The last gear of a micro servo, with the shaft that turns the horn: 0.12 N m stalled. Z from the top of the gear below; mm.
- Driven by a pinion: 7 teeth, module 0.4, 25 degrees, shift +0.35, teeth 0.035 thinner than standard, axis 6.0 away, Z -0.3 to 3.65.
- Lower support: sensor shaft 1.4, end Z 2.95, its last 1.5 flatted to 1.1; at mid-travel the flat faces away from the pinion. The sensor must follow without play.
- Upper support: fixed bore 4.68, Z 3.70 to 5.45, in a boss of 5.9.
- Fixed stops: Z 3.70 to 4.45, radius 2.95 to 4.95, faces 106.7 degrees either side of the line pointing away from the pinion. Travel must end at 91 degrees each way.
- Room: radius 4.95.
- Horn: underside Z 5.75, socket 2.0 deep, 20 splines, 3.8 over 3.4; held by a 1.7 screw, tip Z 3.75.
- 200,000 a year.

Six jobs meet in this piece, so I mould it in one from acetal, with teeth, lug, journal and spline in the same half of the tool to run true.

The centres call for 23 teeth. They carry 0.12 N m / 4.6 mm = 26 N over a 3.6 mm face.

The sensor's shaft enters a socket that is round at the mouth, where the shaft bends most. A funnel then turns the flat into line, and the flat alone is gripped by 0.04 mm, so the part goes on by thumb and the feedback has no play.

A lug 31.3 degrees wide meets the stops at 91 degrees. It overlaps them by 0.6 mm: 31 N over 0.6 x 1.6 mm is 32 MPa. It sits where the pinion never reaches.

The journal is 4.6, with 0.08 of play. A ring-shaped recess in the underside leaves about 1 mm of wall at hub and rim, so the wheel does not sink round thick plastic.

The part in FreeCAD (millimetres):

```python
"""Output gear. z = 0 is its underside, 0.05 above the top of the gear below; the pinion lies toward -X."""

import FreeCAD as App
import Part
from FreeCAD import Vector
from math import acos, cos, degrees, pi, radians, sin, tan

UPPER_SEAM_Z = 15.9
TOWER_Z = 25.3
INSIDE_R = 0.3
LEAD_IN = 0.2  # chamfer at seats and spigots
SLOT_PLAY = 0.1  # at keys and over ends that bear on nothing
DECK_Z = UPPER_SEAM_Z - 0.9  # the gear deck, sunk inside its lip
HORN_PILOT_D = 1.35


class Stage:
    def __init__(self, module, pinion, wheel, shift, face, addendum, balance=0.0, pressure_angle=20, swell=0.0):
        self.module = module
        self.pinion = pinion
        self.wheel = wheel
        self.shift = shift
        self.face = face
        self.addendum = addendum  # of the pinion, in modules
        self.balance = balance  # tooth thickness that the pinion gives to the wheel, in modules
        self.pressure_angle = pressure_angle
        self.swell = swell  # mm by which the wheel's teeth stand further in as moulded: room for PA6 to grow in damp air


STAGES = (
    Stage(0.2, 8, 38, 0.5, 0.8, 0.87, swell=0.025),
    Stage(0.25, 10, 38, 0.45, 1.0, 0.95, swell=0.04),
    Stage(0.3, 9, 31, 0.45, 1.9, 0.88, 0.04),
    Stage(0.4, 7, 23, 0.35, 3.6, 0.83, 0.05, 25),
)
TIP_CLEARANCE = 0.25  # modules
WHEEL_ROOT_RISE = 0.55
BACKLASH = 0.03  # each mesh; with the bores' play the horn has 1.8 degrees
WHEEL_GAP = 0.35  # between one wheel and the next above it; 0.15 is left when both use their end play
END_PLAY = 0.05  # at each thrust face, 0.15 a stack
BORE_BREAK = 0.1
GATE_WELL = (1.2, 0.9, 0.3)  # sinks a pin gate's vestige below the wheel's underside: mouth, floor, depth
GATE_R = (2.1, 3.1, 2.6, 3.3)  # circle of the three gates on gears 1 to 3 and the output gear, clear of the thrust faces
PIN_BOSS_HEIGHT = 0.1
GEAR_1_Z = DECK_Z + PIN_BOSS_HEIGHT + END_PLAY
GEAR_2_Z = GEAR_1_Z + STAGES[0].face + WHEEL_GAP
GEAR_3_Z = GEAR_2_Z + STAGES[1].face + WHEEL_GAP
OUTPUT_Z = GEAR_3_Z + STAGES[2].face + WHEEL_GAP
JOURNAL_D = 4.6
SPLINE_D = 3.8  # micro servo spline, 20 teeth
SPLINE_ROOT_D = 3.4
SPLINE_NOSE_D = 3.3
SPLINE_TEETH = 20
OUTPUT_RECESS_D = (3.4, 6.0)
OUTPUT_WEB = 1.2
LUG_R = (3.1, 4.7)
LUG_ANGLE = 2 * 360 / STAGES[3].wheel
LUG_HEIGHT = 0.65
HORN_Z = TOWER_Z + 0.3
HORN_HEIGHT = 3.0
HORN_FLOOR = 1.0
SPLINE_END_Z = HORN_Z + HORN_HEIGHT - HORN_FLOOR
POT_SHAFT_D = 1.4  # stainless steel: it is gear 2's axle and the output's lower support
POT_SHAFT_FLAT = 1.1  # across the flat
POT_SHAFT_IN = 2.9  # length in the output gear
POT_FLAT_LENGTH = 1.5
POT_FLAT_GRIP = 0.04  # on the flat alone, a thumb-tight push: the feedback has no play
SOCKET_ROOM = 0.2  # beyond the shaft's end and its shoulder
SOCKET_DEPTH = POT_SHAFT_IN + SOCKET_ROOM


def polar(radius, angle, z=0):
    return Vector(radius * cos(radians(angle)), radius * sin(radians(angle)), z)


def edges_at(shape, z):
    return [e for e in shape.Edges if all(abs(v.Z - z) < 1e-4 for v in e.Vertexes)]


def lead_in(x, y, z, d, size=LEAD_IN, down=False):
    """The cone that chamfers a bore's mouth at z; the bore runs up from there, or down."""
    way = -1 if down else 1
    return Part.makeCone(d / 2 + size, d / 2 - size, 2 * size, Vector(x, y, z), Vector(0, 0, way))


def sector(z, radii, start, end):
    inner, outer = radii
    middle = (start + end) / 2
    outline = [
        Part.Arc(polar(outer, start, z), polar(outer, middle, z), polar(outer, end, z)),
        Part.LineSegment(polar(outer, end, z), polar(inner, end, z)),
        Part.Arc(polar(inner, end, z), polar(inner, middle, z), polar(inner, start, z)),
        Part.LineSegment(polar(inner, start, z), polar(outer, start, z)),
    ]
    return Part.Face(Part.Wire([curve.toShape() for curve in outline]))


def toothing(z, stage, teeth, shift, addendum, dedendum, extra, root_rise):
    """An involute spur outline with round roots and a tooth on +X."""
    module, alpha = stage.module, radians(stage.pressure_angle)
    pitch_r = module * teeth / 2
    base_r = pitch_r * cos(alpha)
    tip_r = pitch_r + module * (addendum + shift)
    root_r = pitch_r - module * (dedendum - shift)
    foot_r = root_r + module * root_rise
    start_r = max(base_r, foot_r)

    def half(radius):
        roll = acos(min(base_r / radius, 1))
        return degrees((pi / 2 + 2 * shift * tan(alpha) + extra - BACKLASH / module / 2) / teeth + tan(alpha) - alpha - tan(roll) + roll)

    flank = (start_r, 0.6 * start_r + 0.4 * tip_r, tip_r)
    pitch, foot = 360 / teeth, half(start_r)
    outline = []
    for k in range(teeth):
        middle = k * pitch
        rising = [polar(r, middle - half(r), z) for r in flank]
        falling = [polar(r, middle + half(r), z) for r in reversed(flank)]
        root = [polar(foot_r, middle + foot, z), polar(root_r, middle + pitch / 2, z), polar(foot_r, middle + pitch - foot, z)]
        if start_r > foot_r:
            outline.append(Part.LineSegment(polar(foot_r, middle - foot, z), rising[0]))
        outline.append(Part.Arc(*rising))
        outline.append(Part.LineSegment(rising[-1], falling[0]))
        outline.append(Part.Arc(*falling))
        if start_r > foot_r:
            outline.append(Part.LineSegment(falling[-1], root[0]))
        outline.append(Part.Arc(*root))
    return Part.Face(Part.Wire([curve.toShape() for curve in outline]))


def wheel_outline(z, stage):
    return toothing(z, stage, stage.wheel, -stage.shift - stage.swell / stage.module, 1, stage.addendum + TIP_CLEARANCE, stage.balance, WHEEL_ROOT_RISE)


def spline_outline(z):
    pitch = 360 / SPLINE_TEETH
    tooth = ((SPLINE_ROOT_D, -0.38), (SPLINE_D, -0.12), (SPLINE_D, 0.12), (SPLINE_ROOT_D, 0.38))
    points = [polar(d / 2, (k + part) * pitch, z) for k in range(SPLINE_TEETH) for d, part in tooth]
    return Part.Face(Part.makePolygon(points + points[:1]))


def flatted_shaft(z, length, grip=0.0):
    shaft = Part.makeCylinder(POT_SHAFT_D / 2, length, Vector(0, 0, z))
    flat_x = POT_SHAFT_FLAT - grip - POT_SHAFT_D / 2
    return shaft.cut(Part.makeBox(POT_SHAFT_D, 2 * POT_SHAFT_D, length, Vector(flat_x, -POT_SHAFT_D, z)))


def gate_spots(radius):
    return [polar(radius, angle) for angle in (0, 120, 240)]


def gate_wells(radius):
    """Three dimples in a wheel's underside, in which its pin gates break off."""
    mouth, floor, depth = GATE_WELL
    return [Part.makeCone(mouth / 2, floor / 2, depth, spot) for spot in gate_spots(radius)]


face = STAGES[3].face
shoulder, end = HORN_Z - SLOT_PLAY - OUTPUT_Z, SPLINE_END_Z - OUTPUT_Z
spline = spline_outline(shoulder).extrude(Vector(0, 0, end - shoulder))
spline = spline.common(Part.makeCone(SPLINE_NOSE_D / 2 + end, SPLINE_NOSE_D / 2, end))

wheel = wheel_outline(0, STAGES[3]).extrude(Vector(0, 0, face))
journal = Part.makeCylinder(JOURNAL_D / 2, shoulder - face, Vector(0, 0, face))
journal = journal.makeChamfer(BORE_BREAK, edges_at(journal, shoulder))
# stop lug, rooted between the teeth on the side that never meshes
lug = sector(0, LUG_R, -LUG_ANGLE / 2, LUG_ANGLE / 2).extrude(Vector(0, 0, face + LUG_HEIGHT))
gear = wheel.multiFuse([journal, spline, lug]).removeSplitter()

recess_depth = face - OUTPUT_WEB
recess = Part.makeCylinder(OUTPUT_RECESS_D[1] / 2, recess_depth)
recess = recess.cut(Part.makeCylinder(OUTPUT_RECESS_D[0] / 2, recess_depth))
recess = recess.makeFillet(INSIDE_R, edges_at(recess, recess_depth))

# socket of the potentiometer's shaft: round where it bends most, then a funnel that turns the flat into line
round_length = SOCKET_DEPTH - POT_FLAT_LENGTH
socket = [
    Part.makeCylinder(POT_SHAFT_D / 2, round_length),
    Part.makeCone(POT_SHAFT_D / 2, POT_SHAFT_D / 4, POT_SHAFT_D / 4, Vector(0, 0, round_length)),
    flatted_shaft(round_length, POT_FLAT_LENGTH, POT_FLAT_GRIP),
    lead_in(0, 0, 0, POT_SHAFT_D, BORE_BREAK),
]
pilot = [
    Part.makeCylinder(HORN_PILOT_D / 2, end - SOCKET_DEPTH, Vector(0, 0, SOCKET_DEPTH)),
    lead_in(0, 0, end, HORN_PILOT_D, down=True),
]
for tool in [recess] + gate_wells(GATE_R[3]) + socket + pilot:
    gear = gear.cut(tool)

result = gear.removeSplitter()
Part.show(result)
```
